Two shoulder pads of a carrying harness must not slide apart, so a short strap joins each to a buckle at the breastbone. Measured from the buckle's middle, its strap bar lies 23 mm to the side and takes 25 mm webbing. The strap must run across the chest, then turn 30° back, 66 mm from the buckle's middle, to lie on the pad's face. The pad is 60 mm wide, and its near edge is about 5 mm beyond the turn. Each shoulder strap pulls with 140 N, of which 70 N acts outward here. With two in a harness, 200 are needed a year, for outdoor use.

At 70 N the webbing is chosen to fit the buckle and not for strength: 25 × 1.2 mm sees only 2.3 MPa. It is laser-cut as a straight piece about 138 mm long.

From the bar it runs 40 mm across the chest, then takes the 30° turn on a 12 mm radius, so it lies flat on the pad without a crease. It ends 13 mm in from the pad's edge, and that overlap is the seam. At the buckle it turns round the bar on a 2.8 mm inner radius, and a 55 mm tail lies back along the strap, with its last 25 mm free beyond the turn. The buckle's plug has two bars that grip the tail, but its socket has only one, so there the tail must be sewn to the strap, or the 70 N will draw it out. Both sides use the same piece, since a plain tape has no hand.

CAD program (FreeCAD, mm):

```python
"""Chest strap. x runs outward from the buckle's strap bar, which is 22.9 from the buckle's middle; z = 0 is the face toward the chest."""

import math
import FreeCAD as App
import Part
from FreeCAD import Vector

WEB_W, WEB_T, LAP_GAP, PAD_W, FOAM_T, COVER_T = 25, 1.2, 0.1, 60, 8, 0.5
SHOULDER_T = FOAM_T + COVER_T
BUCKLE_LENGTH, BUCKLE_BAR, BUCKLE_LOOP = 49, 3.2, 2.8
SHOULDER_END = (121, -92, 1247)
CHEST_YAW = 30
CHEST_X = 146
CHEST_TAIL = 55


def sin(angle):
    return math.sin(math.radians(angle))


def cos(angle):
    return math.cos(math.radians(angle))


def along(moves, t):
    """Where a band has got to after these moves."""
    place = App.Placement()
    for move in moves:
        if move[0] == "run":
            step = App.Placement(Vector(move[1], 0, 0), App.Rotation())
        else:
            kind, angle, radius = move
            pivot = Vector(0, 0, radius + t if angle > 0 else -radius)
            step = App.Placement(Vector(0, 0, 0), App.Rotation(Vector(0, -1, 0), angle), pivot)
        place = place * step
    return place


def fold_flat(bar_r, lap, gap=LAP_GAP, slope=35, ease=2):
    """Round a bar and back onto the straight band."""
    drop = bar_r * (1 + cos(slope)) - gap - (ease + WEB_T) * (1 - cos(slope))
    return [("bend", 180 + slope, bar_r), ("run", drop / sin(slope)), ("bend", -slope, ease), ("run", lap)]


def bar_span():
    """From a closed buckle's middle to each strap bar."""
    return (BUCKLE_LENGTH - BUCKLE_BAR) / 2


def chest_strap_band(radius=12, lap=13):
    slant = (CHEST_X - SHOULDER_END[0] - SHOULDER_T * cos(CHEST_YAW)) / sin(CHEST_YAW)
    front = -SHOULDER_END[1] + SHOULDER_T * sin(CHEST_YAW) - slant * cos(CHEST_YAW) - bar_span()
    ease = radius * sin(CHEST_YAW / 2) / cos(CHEST_YAW / 2)
    behind = fold_flat(BUCKLE_LOOP, CHEST_TAIL)
    ahead = [("run", front - ease), ("bend", -CHEST_YAW, radius), ("run", slant - ease - PAD_W / 2 + lap)]
    return behind, ahead


behind, ahead = chest_strap_band()

moves, place = behind[::-1] + ahead, along(behind[::-1], WEB_T).inverse()
low = Vector(0, -WEB_W / 2, 0)
high = Vector(0, -WEB_W / 2, WEB_T)
start = Part.makeLine(place.multVec(high), place.multVec(low))
lower, upper = [], []
for move in moves:
    there = place * along([move], WEB_T)
    for side, corner in ((lower, low), (upper, high)):
        a, b = place.multVec(corner), there.multVec(corner)
        if move[0] == "run":
            side.append(Part.makeLine(a, b))
        else:
            halfway = place * along([(move[0], move[1] / 2, move[2])], WEB_T)
            side.append(Part.Arc(a, halfway.multVec(corner), b).toShape())
    place = there
end = Part.makeLine(place.multVec(low), place.multVec(high))

outline = Part.Wire(lower + [end] + upper[::-1] + [start])
result = Part.Face(outline).extrude(Vector(0, WEB_W, 0))
Part.show(result)
```
